- Bearing for the pivots of a rock breaker's dipper, linkage and hammer.
- Pin: hardened steel, 59.85 mm; play in the fitted bush 0.15.
- Seat: a steel bore of 75.0 mm. A dust seal takes its outer 9 mm.
- Some seats lie in pairs in a long boss, where grease comes from between the bushes.
- Others are single eyes 99 mm long, with a seal at both ends. Their grease nipple sits in the eye's wall, at mid-length.
- One bush must fit both.
- Load: up to about 100 kN, with shocks from the hammer.
- Motion: up to 159° at 20°/s.
- 480 a year; replaced in a quarry's workshop.

Slow swinging under shocks, with grease that may come late, suits phosphor bronze. In the 99 mm eye I leave 9.5 at each end for the seals, which gives a length of 80. Without the groove's width, 100 kN bears on 60 × 72 mm: 23 N/mm².

The bush is turned to 75.09 outside and pressed into its 75.0 seat. That closes the bore by about 0.08, so I turn the bore to 60.08. It ends at 60.00 and leaves 0.15 round the pin, without reaming.

In the single eyes, grease arrives from outside. A groove 8 wide and 2 deep round the bush meets the nipple's hole whichever way the bush was pressed in, and two 6 mm holes lead on to a like groove in the bore. In the long bosses the outer groove does nothing, but one spare part fits every place. Chamfers of 1 mm help the press.

The model, in CadQuery:

```python
"""Small bush."""

import cadquery as cq

small_pin = 60
bush_wall = 7.5
bush_length = 80
bush_press, bush_closure = 0.09, 0.08  # a bush is bored wider by what it closes when pressed in
grease_groove = (8, 2)
grease_outlet = 6
lead_in = 1


def sleeve_profile(outer, inner, length, mouth=lead_in):
    """The half section (r, z) of a round piece."""
    big, small = outer / 2, inner / 2
    return [(small + mouth, 0), (big - lead_in, 0), (big, lead_in), (big, length - lead_in), (big - lead_in, length), (small + mouth, length),
            (small, length - mouth), (small, mouth)]


def bush_sizes(d):
    """Outside and bore, as turned."""
    return d + 2 * bush_wall + bush_press, d + bush_closure


d = small_pin
fed_from_outside = True

(outer, bore), (width, depth) = bush_sizes(d), grease_groove
groove_plane = cq.Workplane("XY", origin=(0, 0, (bush_length - width) / 2))

result = (
    cq.Workplane("XZ")
    .polyline(sleeve_profile(outer, bore, bush_length))
    .close()
    .revolve(360, (0, 0, 0), (0, 1, 0))
    .cut(groove_plane.circle(bore / 2 + depth).extrude(width))
)
if fed_from_outside:
    outer_groove = groove_plane.circle((outer + depth) / 2).circle(outer / 2 - depth).extrude(width)
    outlets = cq.Workplane("YZ", origin=(0, 0, bush_length / 2)).circle(grease_outlet / 2).extrude(outer, both=True)
    result = result.cut(outer_groove).cut(outlets)
```
